This part guides a pneumatic gripper's jaws and closes its cylinder below: 1,500 yearly, dry halls, 6.5 bar. Datum: centre of the jaw-side face, x along jaw travel, z up.

Jaws: 31 long, inner ends x 1–3, 10 wide (11.6 between ribs), top z 10.9; three ribs a side at z 2.5, 6.2, 9.9, 14.6 overall, tips 0.55, flanks 15°; 190 N along x at z −61.

Rod 6.95; its wedge stops at z 11, the piston's 11.5 hub at 21.2. Spring 16/12.4, foot z 13.5.

Cylinder: 42x30, oval bore 25x19, 27.8 tongue seated at z 25; M3 on 35x9, 5 mm sleeves at ±(17.5,11); through M3 on 35x22; opening air (−11.5,−10.5), closing air (11.5,10.5).

Front: M5 air x ±12, z 20, left opens; M5 purge z 5.5; 4 mm switches x ±2.5. Cover 22x26x1, M2 on 14x19.6. Sides: M3 x ±17.5, z 15.5. Ends: M2.5, 19 apart, z 10.3.

The jaw guide decides this part. I mill it from 7075-T6 bar, broach the six grooves straight through and hard anodise it, so the jaws can slide on it directly. Every flank has 0.03 mm of play before coating and the idle faces 0.1 mm, so only flanks carry load. Together they are 10 mm wide in each direction, which puts 190 N at z −61 at about 9 MPa.

A boss 7.7 mm high stands on the floor of the spring room. It centres the spring, stops the hub and lengthens the rod's bore to 10.2 mm, with a seal groove inside.

The spring room is 0.7 mm smaller all round than the cylinder's bore. That leaves a flat for the joint seal's groove, 0.75 mm deep for 1 mm cord. The notch is 28.6 mm wide, 0.4 mm clear of the tongue on each side. Port mouths have no chamfer, which leaves the face to the fittings' gaskets.

The model, in CadQuery:

```python
"""Body."""

from math import cos, hypot, radians, tan
import cadquery as cq

TAP_DRILL = {2: 1.6, 2.5: 2.05, 3: 2.5, 4: 3.3, 5: 4.2}
M3_CLEAR = 3.4
M3_COUNTERBORE = 6
EDGE, UPRIGHT_EDGE = 0.15, 0.2  # broken edges and hole mouths
LEAD_IN, DRILL_ANGLE = 0.3, 118
LENGTH, WIDTH, BODY_H = 65, 30, 30
GUIDE_H, CYLINDER_L = 17, 42
CORNER_L, CORNER_ANGLE = 4, 30
CORNER_W = CORNER_L * tan(radians(CORNER_ANGLE))
FOOT_CHAMFER = 1.5
NOTCH_L, NOTCH_DEPTH, NOTCH_CHAMFER = 28.6, 5, 0.4
BLEND_R = 0.3  # at the roots of the shoulders and of the notch
JOINT_Z = BODY_H - NOTCH_DEPTH
CHANNEL_DEPTH = 11
JAW_W, RIB_SPAN = 10, 14.6
RIB_MIDDLE, RIB_FLANK = 6.2, 15
RIB_PITCH, RIB_TIP, RIB_FOOT = 3.7, 0.55, 0.8  # wide, shallow gaps between the ribs take a wheel 2.5 thick
RIB_Z = [RIB_MIDDLE + k * RIB_PITCH for k in (-1, 0, 1)]
FLANK_PLAY = 0.03  # on each of the twelve flanks; the hard coat takes 0.013
GUIDE_GAP = 0.1  # at the faces that carry nothing
CHANNEL_W, GROOVE_SPAN = JAW_W + 2 * GUIDE_GAP, RIB_SPAN + 2 * GUIDE_GAP
ROD_BORE = 7
BORE_L, BORE_W = 25, 19
OVAL_X = (BORE_L - BORE_W) / 2
FLOOR_Z = 13.5
ROOM_INSET = 0.7  # the spring room is so much smaller than the bore all round
HUB_D, BOSS_H = 11.5, 7.7  # hub and boss centre the spring; the boss guides the rod
BOSS_Z = FLOOR_Z + BOSS_H
ROD_GROOVE_D = 9.4
ROD_GROOVE_W = 2
ROD_SEAL_Z = 17
FACE_CORD, FACE_RECESS = 1, 0.75  # the depth, +-0.02, alone sets the squeeze
HOUSING_GROOVE_OUT, HOUSING_GROOVE_W = 1.25, 1.5  # the outer wall counts from the bore
TRANSFER_RING = 2.5  # O-ring 2.5 x 1
TRANSFER_RECESS_D = TRANSFER_RING + 2 * FACE_CORD
SCREW_PITCH_Y = 9
SCREW_THREAD = 7.5
SCREW_DRILL = 9
MOUNT_X = 35
MOUNT_Y = 22
SEAT_D, SEAT_DEPTH = 6, 3
BODY_SEAT_DEPTH = 2.5
INNER_SEAT_D = 5
FOOT_COUNTERBORE_DEPTH = 3.5
SIDE_Z = 15.5
SIDE_COUNTERBORE_DEPTH = 12
BRACKET_PITCH, BRACKET_Z = 19, 10.3  # M2.5 for proximity switch brackets
BRACKET_THREAD, BRACKET_DRILL = 5, 6.5
PORT_PITCH, PORT_Z, PURGE_Z = 24, 20, 5.5
PORT_THREAD, PORT_DRILL = 5, 6.4
PURGE_THREAD, PURGE_DRILL = 5.5, 6.7
PURGE_D, PURGE_DEPTH = 1.6, 8.5  # opens into the middle groove
CROSS_X = 10.8
CROSS_DEPTH = 13
PLUG_THREAD = 4.2
AIR_D, TRANSFER_X, TRANSFER_Y = 2, 11.5, 10.5
UNDERCUT_D, UNDERCUT_H, UNDERCUT_SHORT = 13, 1.5, 0.4  # leads from a drilling into the bore
BODY_UNDERCUT_Z = 23  # between the boss and the seal grooves
SLOT_PITCH, SLOT_D, SLOT_MOUTH, SLOT_SUNK, SLOT_END_Z = 5, 4.2, 3.4, 1.6, 10.3
SLOT_Y = SLOT_SUNK - WIDTH / 2
LABEL_L, LABEL_H, LABEL_X, LABEL_Z = 20.4, 6, -16.3, 6.4
LABEL_RECESS = 0.3
LABEL_GAP = 0.25
PLATE_L = 22
PLATE_RECESS = 0.6
PLATE_RECESS_L = PLATE_L + 0.8
PLATE_SCREW_X, PLATE_SCREW_Y = 14, 19.6
PLATE_THREAD = 5
PLATE_DRILL = 6.5


def four(length, width):
    """Corners of a centred rectangular pattern, counter-clockwise."""
    return [(sx * length / 2, sy * width / 2) for sx, sy in ((-1, -1), (1, -1), (1, 1), (-1, 1))]


def bevelled(length, width, along, across):
    """Corners of a centred rectangle with bevelled corners, counter-clockwise."""
    x, y = length / 2, width / 2
    return [(s * u, s * v) for s in (1, -1) for u, v in ((along - x, -y), (x - along, -y), (x, across - y), (x, y - across))]


GUIDE_OUTLINE = bevelled(LENGTH, WIDTH, CORNER_L, CORNER_W)
CYLINDER_OUTLINE = bevelled(CYLINDER_L, WIDTH, UPRIGHT_EDGE, UPRIGHT_EDGE)
MOUNT_HOLES = four(MOUNT_X, MOUNT_Y)
SEAT_HOLES = MOUNT_HOLES[0::2]
SCREW_HOLES = four(MOUNT_X, SCREW_PITCH_Y)
PLATE_HOLES = four(PLATE_SCREW_X, PLATE_SCREW_Y)
SLOTS = [(s * SLOT_PITCH / 2, SLOT_Y) for s in (-1, 1)]
RISER_A, DROP_B, RISER_B = TRANSFERS = [(-TRANSFER_X, -TRANSFER_Y), (TRANSFER_X, -TRANSFER_Y), (TRANSFER_X, TRANSFER_Y)]
PORTS = [(s * PORT_PITCH / 2, PORT_Z) for s in (-1, 1)]
PURGE, CROSS = (0, PURGE_Z), (CROSS_X, SIDE_Z)
SIDE_HOLES = [(s * MOUNT_X / 2, SIDE_Z) for s in (-1, 1)]
SLOT_ENDS = [(x, SLOT_END_Z) for x, _ in SLOTS]
BRACKET_HOLES = [(s * BRACKET_PITCH / 2, BRACKET_Z) for s in (-1, 1)]
FRONT = cq.Plane(origin=(0, -WIDTH / 2, 0), xDir=(1, 0, 0), normal=(0, -1, 0))
REAR = cq.Plane(origin=(0, WIDTH / 2, 0), xDir=(-1, 0, 0), normal=(0, 1, 0))
ENDS = [cq.Plane(origin=(s * LENGTH / 2, 0, 0), xDir=(0, s, 0), normal=(s, 0, 0)) for s in (-1, 1)]


def above(z, points):
    """Places for holes that enter from above at height z."""
    return [cq.Location((x, y, z)) for x, y in points]


def below(z, points):
    """Places for holes that enter from below at height z."""
    return [cq.Location((x, y, z), (1, 0, 0), 180) for x, y in points]


def on(plane, points):
    """Places for holes that enter an upright face."""
    return [plane.location * cq.Location((x, y, 0)) for x, y in points]


def drill_point(d, angle=DRILL_ANGLE):
    return d / 2 / tan(radians(angle / 2))


def rim(d, mouth):
    """Start of a hole's profile, chamfered if it has a mouth."""
    return [(d / 2 + mouth, 0), (d / 2, mouth)] if mouth else [(d / 2, 0)]


def turned(places, profile):
    """Round cutters with a profile of (radius, depth), one at each place."""
    points = [(0, 0)] + [(r, -depth) for r, depth in profile]
    cutter = cq.Workplane("XZ").polyline(points).close().revolve(360, (0, 0), (0, 1)).val()
    return cq.Compound.makeCompound([cutter.moved(place) for place in places])


def holes(places, d, depth, mouth=EDGE):
    """Holes with a chamfered mouth."""
    return turned(places, rim(d, mouth) + [(d / 2, depth), (0, depth)])


def tapped(places, size, thread, drill, mouth=EDGE):
    """Metric tapped holes, with the tap drill running on below the thread."""
    d = TAP_DRILL[size]
    return turned(
        places,
        rim(size, mouth) + [(size / 2, thread), (d / 2, thread), (d / 2, drill), (0, drill + drill_point(d))],
    )


def oval(z, grow, height):
    """The cylinder's outline at height z, grown all round and extruded."""
    return cq.Workplane(origin=(0, 0, z)).slot2D(BORE_L + 2 * grow, BORE_W + 2 * grow).extrude(height)


def undercut_centre(drilling):
    """Centre of the round undercut that reaches from the bore into an air drilling, just short of its axis."""
    x, y = drilling
    end = OVAL_X if x > 0 else -OVAL_X
    share = 1 - (UNDERCUT_D / 2 + UNDERCUT_SHORT) / hypot(x - end, y)
    return end + (x - end) * share, y * share


def rib_half(y, play=0):
    """Half the thickness of a rib at the distance y from the jaw's middle."""
    return RIB_TIP / 2 + (RIB_SPAN / 2 - y) * tan(radians(RIB_FLANK)) + play / cos(radians(RIB_FLANK))


def flank_foot(z, up):
    """How far from the core the upper (1) or lower (-1) flank of the rib at z begins."""
    return 0 if z == RIB_Z[-1 if up > 0 else 0] else RIB_FOOT


def guide_section(core, span, bottom, top, play=0):
    """Outline (y, z) of a jaw or of its channel, with three ribs a side."""
    side = [(core / 2, bottom)]
    for z in RIB_Z:
        for y, up in ((core / 2 + flank_foot(z, -1), -1), (span / 2, -1), (span / 2, 1), (core / 2 + flank_foot(z, 1), 1)):
            side.append((y, z + up * rib_half(y, play)))
    side.append((core / 2, top))
    return side + [(-y, z) for y, z in reversed(side)]


def sensor_slots(z, height):
    """Both C-slots, from height z up."""
    mouths = [(x, y - SLOT_D / 2) for x, y in SLOTS]
    plane = cq.Workplane(origin=(0, 0, z))
    return (
        plane.pushPoints(SLOTS).circle(SLOT_D / 2).extrude(height)
        .union(cq.Workplane(origin=(0, 0, z)).pushPoints(mouths).rect(SLOT_MOUTH, SLOT_D).extrude(height))
    )


# Guide section with bevelled corners, and the cylinder section blended onto it
body = (
    cq.Workplane().polyline(GUIDE_OUTLINE).close().extrude(GUIDE_H)
    .faces(">Z").edges("not |X").chamfer(EDGE)
)
body = body.union(cq.Workplane().polyline(CYLINDER_OUTLINE).close().extrude(BODY_H))
blend = (
    cq.Workplane("XZ", origin=(0, 0, GUIDE_H))
    .rect(CYLINDER_L + 2 * BLEND_R, 2 * BLEND_R)
    .extrude(WIDTH / 2 - UPRIGHT_EDGE, both=True)
    .cut(
        cq.Workplane("XZ", origin=(0, 0, GUIDE_H + BLEND_R))
        .pushPoints([(s * (CYLINDER_L / 2 + BLEND_R), 0) for s in (-1, 1)])
        .circle(BLEND_R)
        .extrude(WIDTH / 2, both=True)
    )
)
body = body.union(blend)
body = body.cut(
    cq.Workplane("YZ")
    .pushPoints([(-WIDTH / 2, 0), (WIDTH / 2, 0)])
    .polygon(4, 2 * FOOT_CHAMFER)
    .extrude(LENGTH / 2, both=True)
)

# Notch for the housing's tongue, between two chamfered lands
notch = cq.Workplane().box(NOTCH_L, WIDTH, 2 * NOTCH_DEPTH).edges("|Y").fillet(BLEND_R)
body = body.cut(notch.translate((0, 0, BODY_H)))
body = (
    body.faces(">Z").edges("|Y")
    .filter(lambda e: abs(e.Center().x) < NOTCH_L / 2 + 1)
    .chamfer(NOTCH_CHAMFER)
)

# Jaw channel with its six grooves
body = body.cut(
    cq.Workplane("YZ")
    .polyline(guide_section(CHANNEL_W, GROOVE_SPAN, 0, CHANNEL_DEPTH, FLANK_PLAY))
    .close()
    .extrude(LENGTH / 2, both=True)
)

# Seat and threads of the cover plate
body = body.cut(cq.Workplane().rect(PLATE_RECESS_L, WIDTH).extrude(PLATE_RECESS))
body = body.cut(tapped(below(PLATE_RECESS, PLATE_HOLES), 2, PLATE_THREAD, PLATE_DRILL))

# Spring room, groove of the housing seal, rod guide and its seal groove
body = body.cut(oval(FLOOR_Z, -ROOM_INSET, JOINT_Z - FLOOR_Z))
body = body.cut(
    oval(JOINT_Z, HOUSING_GROOVE_OUT, -FACE_RECESS)
    .cut(oval(JOINT_Z, HOUSING_GROOVE_OUT - HOUSING_GROOVE_W, -FACE_RECESS))
)
body = body.union(
    cq.Workplane(origin=(0, 0, FLOOR_Z)).circle(HUB_D / 2).extrude(BOSS_H)
    .faces(">Z").edges().chamfer(LEAD_IN)
)
body = body.cut(holes(above(BOSS_Z, [(0, 0)]), ROD_BORE, BOSS_Z - ROD_SEAL_Z, LEAD_IN))
body = body.cut(holes(below(CHANNEL_DEPTH, [(0, 0)]), ROD_BORE, ROD_SEAL_Z - CHANNEL_DEPTH, LEAD_IN))
body = body.cut(
    cq.Workplane(origin=(0, 0, ROD_SEAL_Z - ROD_GROOVE_W / 2)).circle(ROD_GROOVE_D / 2).extrude(ROD_GROOVE_W)
)

# Through fixing, sleeve seats and threads of the housing screws
body = body.cut(holes(above(BODY_H, MOUNT_HOLES), TAP_DRILL[4], BODY_H))
body = body.cut(holes(below(0, MOUNT_HOLES), M3_COUNTERBORE, FOOT_COUNTERBORE_DEPTH, mouth=0))
body = body.cut(holes(above(BODY_H, SEAT_HOLES), INNER_SEAT_D, BODY_SEAT_DEPTH))
body = body.cut(tapped(above(BODY_H, SCREW_HOLES), 3, SCREW_THREAD, SCREW_DRILL))

# Side fixing, and bracket threads in both ends
body = body.cut(holes(on(FRONT, SIDE_HOLES), M3_COUNTERBORE, SIDE_COUNTERBORE_DEPTH))
body = body.cut(holes(on(FRONT, SIDE_HOLES), M3_CLEAR, WIDTH, mouth=0))
body = body.cut(holes(on(REAR, SIDE_HOLES), SEAT_D, SEAT_DEPTH))
for end in ENDS:
    body = body.cut(tapped(on(end, BRACKET_HOLES), 2.5, BRACKET_THREAD, BRACKET_DRILL))

# Ports A and B, purge port, and the cross drilling into the spring room;
# their mouths are no wider than the threads, which leaves the face to the fittings' gaskets
body = body.cut(tapped(on(FRONT, PORTS), 5, PORT_THREAD, PORT_DRILL, mouth=0))
body = body.cut(tapped(on(FRONT, [PURGE]), 5, PURGE_THREAD, PURGE_DRILL, mouth=0))
body = body.cut(holes(on(FRONT, [PURGE]), PURGE_D, PURGE_DEPTH, mouth=0))
body = body.cut(tapped(on(FRONT, [CROSS]), 3, PLUG_THREAD, CROSS_DEPTH, mouth=0))

# Air drillings from the joint, each under an O-ring
body = body.cut(holes(above(JOINT_Z, TRANSFERS), TRANSFER_RECESS_D, FACE_RECESS, mouth=0))
body = body.cut(holes(above(JOINT_Z, [RISER_A]), AIR_D, JOINT_Z - PORT_Z, mouth=0))
body = body.cut(holes(above(JOINT_Z, [DROP_B, RISER_B]), AIR_D, JOINT_Z - SIDE_Z, mouth=0))
body = body.cut(holes(above(BODY_UNDERCUT_Z, [undercut_centre(RISER_B)]), UNDERCUT_D, UNDERCUT_H, mouth=0))

# Sensor slots, ending in round entries
body = body.cut(sensor_slots(SLOT_END_Z, JOINT_Z - SLOT_END_Z))
body = body.cut(holes(on(FRONT, SLOT_ENDS), SLOT_D, SLOT_SUNK, mouth=0))
body = body.cut(cq.Workplane(origin=(0, 0, SLOT_END_Z)).pushPoints(SLOTS).sphere(SLOT_D / 2))

# Label recess
body = body.cut(
    cq.Workplane(FRONT)
    .center(LABEL_X, LABEL_Z)
    .slot2D(LABEL_L + 2 * LABEL_GAP, LABEL_H + 2 * LABEL_GAP)
    .extrude(-LABEL_RECESS)
)

result = body
```
